Design the fixed half of a drone arm's folding joint. Datum: the arm's axis at the joint plane, x outward, z up.

- A 35 mm tube with a 1.5 wall comes from inboard and ends at x = -12.
- The moving half swings 95° down on a 6 mm pivot at x = 0, z = -28. Its knuckle is 18 wide over the bush flanges and 6.8 in radius.
- When folded, its 16 wide stop reaches 22 from the pivot and needs a face to meet, 42.5° below level on the inboard side.
- A 9 mm brake sleeve slides along the pivot from the +y side to press on the knuckle.
- A latch hook, 22 wide, pulls outward at x = -12, up to z = 29.

A plug 20.8 x 10 passes through. Thrust closes the joint with 47 N m; a hard landing opens it with 10 N m. Spray and dust; 1,200 a year.

Socket, fork, catch and stop all have to keep their places relative to one pivot, so they are one piece, milled from 6061-T6.

The sleeve is 40 across and 62 long. Its 35.2 socket is 50 deep, with 0.1 all round for adhesive and a rivet each side. The 12 mm flange in front keeps a 28 bore, which passes the plug's 23 diagonal; its mouth is chamfered for the leads.

Thrust presses the faces together up to 48 mm above the pivot, so the pivot is pulled with 47 / 0.048 = 980 N. The lugs are 32 wide overall with an 18.2 slot. The +y lug is bored 9 for the brake sleeve, and even there half the pull gives only about 15 MPa.

The flange rises to z = 29, 22 wide, as the hook's catch. A 16 wide keel under the sleeve ends in the stop face, 22 from the pivot. The slot's mouth is chamfered to guide the knuckle in.

The model, in CadQuery:

```python
"""Inner hinge."""

import math
import cadquery as cq

TUBE_D = 35
TUBE_PLAY = 0.2
LEAD_IN = 0.5  # chamfer at the mouth of a seat or fork
SLEEVE_D, SLEEVE_L, FLANGE_L, CABLE_BORE, CABLE_LIP = 40, 62, 12, 28, 1
PIVOT_Z = -28
PIVOT_D = 6
LUG_R = 7
LUGS_W = 32
KNUCKLE_W = 16
BUSH_FLANGE = (12, 1)
FORK_PLAY = 0.2
FORK_FLOOR = -8.5
FOLD, HORN_R, HORN_L = 95, 22, 22  # folded, the horns under the two halves meet face to face, out to HORN_R from the pivot
BRAKE_D = 9
CATCH_W = 22
CATCH_Z = 29
RIVET_X, RIVET_SEAT, RIVET_HOLE = (-46, 27), 19.6, 3.3  # rivets through the tubes in the inner and the outer half


def sin(a):
    return math.sin(math.radians(a))


def cos(a):
    return math.cos(math.radians(a))


def tan(a):
    return math.tan(math.radians(a))


def across(x, y, z):
    """On the side y of a piece, z pointing away from it."""
    return cq.Workplane(cq.Plane((x, y, z), (1, 0, 0), (0, math.copysign(1, y), 0)))


def corners_near(body, *spots):
    """The edges along x that pass nearest to the spots (y, z)."""
    edges = body.edges("|X").vals()
    return body.newObject(
        [min(edges, key=lambda e: math.dist((e.Center().y, e.Center().z), spot)) for spot in spots]
    )


def sleeve_features(body, way, rivet_x):
    """Tube socket, cable way and rivet holes of a hinge half whose sleeve points that way along x."""
    socket_r, cable_r = (TUBE_D + TUBE_PLAY) / 2, CABLE_BORE / 2
    bore = (
        cq.Workplane("XY")
        .polyline([
            (way * SLEEVE_L, 0),
            (way * SLEEVE_L, socket_r + LEAD_IN),
            (way * (SLEEVE_L - LEAD_IN), socket_r),
            (way * FLANGE_L, socket_r),
            (way * FLANGE_L, cable_r),
            (way * CABLE_LIP, cable_r),
            (0, cable_r + CABLE_LIP),  # the leads slide over this lip as the arm folds
            (0, 0),
        ])
        .close()
        .revolve(360, (0, 0, 0), (1, 0, 0))
    )
    body = body.cut(bore)
    for side in (-1, 1):
        body = body.copyWorkplane(across(rivet_x, side * SLEEVE_D / 2, 0)).cboreHole(
            RIVET_HOLE, 7, SLEEVE_D / 2 - RIVET_SEAT, 4
        )
    return body


def on_sleeve(y, way):
    return [(side * y, way * math.sqrt(SLEEVE_D**2 / 4 - y**2)) for side in (-1, 1)]


FORK = (-KNUCKLE_W / 2 - BUSH_FLANGE[1], KNUCKLE_W / 2 + BUSH_FLANGE[1] + FORK_PLAY)  # the brake presses the knuckle against the first of its sides
HORN_ANGLE = (180 - FOLD) / 2  # under the level


def horn(way, start):
    """The side view of a horn that points that way along x, from start on its stop face round to the sleeve."""
    tip_x, tip_z = HORN_R * cos(HORN_ANGLE), PIVOT_Z - HORN_R * sin(HORN_ANGLE)
    return [
        (way * start * cos(HORN_ANGLE), PIVOT_Z - start * sin(HORN_ANGLE)),
        (way * tip_x, tip_z),
        (way * HORN_L, tip_z + (HORN_L - tip_x) / tan(HORN_ANGLE)),
        (way * HORN_L, 0),
    ]


keel_h = HORN_R - PIVOT_Z
keel = (
    cq.Workplane("YZ")
    .circle(SLEEVE_D / 2)
    .extrude(-HORN_L)
    .moveTo(0, -keel_h / 2)
    .rect(KNUCKLE_W, keel_h)
    .extrude(-HORN_L)
)
keel = corners_near(keel, *on_sleeve(KNUCKLE_W / 2, -1)).fillet(4.5)
keel = keel.intersect(
    cq.Workplane("XZ").polyline([(0, 0), *horn(-1, 0)]).close().extrude(SLEEVE_D, both=True)
)

lugs_h = LUG_R - PIVOT_Z
flange = (
    cq.Workplane("YZ")
    .circle(SLEEVE_D / 2)
    .extrude(-FLANGE_L)
    .moveTo(0, CATCH_Z / 2)
    .rect(CATCH_W, CATCH_Z)
    .extrude(-FLANGE_L)
    .moveTo(0, -lugs_h / 2)
    .rect(LUGS_W, lugs_h)
    .extrude(-FLANGE_L)
)
flange = corners_near(flange, *on_sleeve(CATCH_W / 2, 1), *on_sleeve(LUGS_W / 2, -1)).fillet(4.5)

sleeve = cq.Workplane("YZ").circle(SLEEVE_D / 2).extrude(-SLEEVE_L)

lug = (
    cq.Workplane("XZ")
    .moveTo(LUG_R / 2, PIVOT_Z)
    .rect(LUG_R, 2 * LUG_R)
    .extrude(LUGS_W / 2, both=True)
    .edges("|Y and >X")
    .fillet(5)
)

fork = (
    cq.Workplane("YZ", origin=(FORK_FLOOR, 0, 0))
    .moveTo(sum(FORK) / 2, PIVOT_Z - 4)
    .rect(FORK[1] - FORK[0], 32)
    .extrude(LUG_R - FORK_FLOOR)
    .edges("|X")
    .fillet(3.2)
)
fork_lead_in = (  # the fork's lead-in
    cq.Workplane("XY", origin=(0, 0, PIVOT_Z))
    .polyline([
        (LUG_R - LEAD_IN, FORK[0]),
        (LUG_R, FORK[0] - LEAD_IN),
        (LUG_R, FORK[1] + LEAD_IN),
        (LUG_R - LEAD_IN, FORK[1]),
    ])
    .close()
    .extrude(LUG_R, both=True)
)

half = keel.union(flange).union(sleeve).union(lug).cut(fork).cut(fork_lead_in)
half = half.copyWorkplane(across(0, LUGS_W / 2, PIVOT_Z)).cboreHole(PIVOT_D, BRAKE_D, LUGS_W / 2)
half = sleeve_features(half, -1, RIVET_X[0])

result = half
```
